- Joins a gripper to a robot's wrist. Datum: centre of the wrist face, z towards the gripper.
- Wrist to ISO 9409-1-100-6-M8: six M8 threads on a 100 mm circle at 0°, 60°, 120° and so on; a 63 mm centring recess at least 5 mm deep; a hole for an 8 mm dowel at x 0, y -50.
- On the other side stand two webs, 10 mm thick and 120 mm long, parallel to y, with mid-planes at x ±40. Each foot has M5 threads at y ±45 and 4 mm dowels at y ±25 that stand out 5 mm.
- The wrist screws are tightened from the gripper's side, with the webs already on.
- Load: 160 N in any direction, 120 mm from the wrist face.
- 20 a year, for an indoor moulding shop.

The webs decide which wrist threads I can use. At x ±50 a 13 mm screw head would run into a web, so I take the four at x ±25, y ±43.3. Their 15 mm counterbores end 2.5 mm short of the webs. The load's moment is 160 × 0.12 = 19 N m; over the 50 mm between screws that is under 200 N each.

The plate is milled from 6061, wrist side first with its 4 mm spigot, then the webs' side. A 120 mm square seats the whole foot of each web. Thickness is 15 mm, which leaves 8 mm under the M8 heads. The web screws come from the wrist side, so their 5 mm heads sink 6 mm deep and clear the wrist face.

Each web has one dowel in a round hole and one in a slot along the web, so a small pitch error doesn't jam it. The 30 × 64 mm window takes out about 0.1 kg.

The part in build123d (millimetres):

```python
"""Robot plate. Goes on the robot's wrist; z = 0 bears on the wrist's face."""

import math
from build123d import *

M5 = (5, 0.8, 4.2, 5.5, 8.5, 5, 4)
M8 = (8, 1.25, 6.8, 9, 13, 8, 6)
LEAD_IN = 0.3
SLIP = 0.05  # play of a sliding fit. A dowel is shut in between two blind holes: H7/m6 in one piece, sliding in the one that comes off
WEB_X = 40
WEB_FOOT_SCREWS = (-45, 45)
WEB_FOOT_PINS = (-25, 25)
PIN_SLOT_L = 6
WEB_PIN_D, WEB_PIN_L, WEB_PIN_SET = 4, 12, 7  # diameter, length, depth in the web
PIN_ROOM = 1  # under the end of a dowel
PIN_SEAT_DEPTH = WEB_PIN_L - WEB_PIN_SET + PIN_ROOM
PLATE_SIZE, PLATE_T = 120, 15
PLATE_WINDOW, PLATE_WINDOW_R = (30, 64), 5
PLATE_COUNTERBORE_D, PLATE_COUNTERBORE_DEPTH = 10, 6
WRIST_PCD, WRIST_ANGLES, WRIST_RECESS_D, SPIGOT_H = 100, (60, 120, 240, 300), 63, 4
WRIST_COUNTERBORE_D = 15
WRIST_COUNTERBORE_DEPTH = 7
WRIST_PIN_D = 8
WRIST_PIN_DEPTH = 7
WRIST_HOLES = [(WRIST_PCD / 2 * math.cos(math.radians(a)), WRIST_PCD / 2 * math.sin(math.radians(a))) for a in WRIST_ANGLES]
SIDES = (-1, 1)
DOWNWARD = Rot(X=180)
BELOW = (Align.CENTER, Align.CENTER, Align.MAX)


def dowel_slot():
    """The room for a dowel that is free along X, with its lead-in; z = 0 is its mouth."""
    with BuildPart() as room:
        with BuildSketch():
            SlotOverall(PIN_SLOT_L, WEB_PIN_D + SLIP)
        extrude(amount=-PIN_SEAT_DEPTH)
        with BuildSketch():
            SlotOverall(PIN_SLOT_L + 2 * LEAD_IN, WEB_PIN_D + SLIP + 2 * LEAD_IN)
        extrude(amount=-LEAD_IN, taper=45)
    return room.part


with BuildPart() as plate:
    with BuildSketch():
        Rectangle(PLATE_SIZE, PLATE_SIZE)
    extrude(amount=PLATE_T)
    Cylinder((WRIST_RECESS_D - SLIP) / 2, SPIGOT_H, align=BELOW)  # centres in the wrist's recess, ISO 9409-1-100-6-M8
    chamfer(plate.edges().group_by(Axis.Z)[0], LEAD_IN)
    with BuildSketch():
        RectangleRounded(*PLATE_WINDOW, PLATE_WINDOW_R)
    extrude(amount=PLATE_T, both=True, mode=Mode.SUBTRACT)
    with Locations(DOWNWARD):
        with Locations((0, WRIST_PCD / 2)):
            CounterSinkHole(WRIST_PIN_D / 2, WRIST_PIN_D / 2 + LEAD_IN, WRIST_PIN_DEPTH + PIN_ROOM, 90)
        with Locations(*[(side * WEB_X, y) for side in SIDES for y in WEB_FOOT_SCREWS]):
            CounterBoreHole(M5[3] / 2, PLATE_COUNTERBORE_D / 2, PLATE_COUNTERBORE_DEPTH)
    with Locations((0, 0, PLATE_T)):
        with Locations(*WRIST_HOLES):
            CounterBoreHole(M8[3] / 2, WRIST_COUNTERBORE_D / 2, WRIST_COUNTERBORE_DEPTH)
        with Locations(*[(side * WEB_X, WEB_FOOT_PINS[1]) for side in SIDES]):
            CounterSinkHole((WEB_PIN_D + SLIP) / 2, WEB_PIN_D / 2 + LEAD_IN, PIN_SEAT_DEPTH, 90)
        with Locations(*[Location((side * WEB_X, WEB_FOOT_PINS[0]), 90) for side in SIDES]):
            add(dowel_slot(), mode=Mode.SUBTRACT)

result = plate.part
```
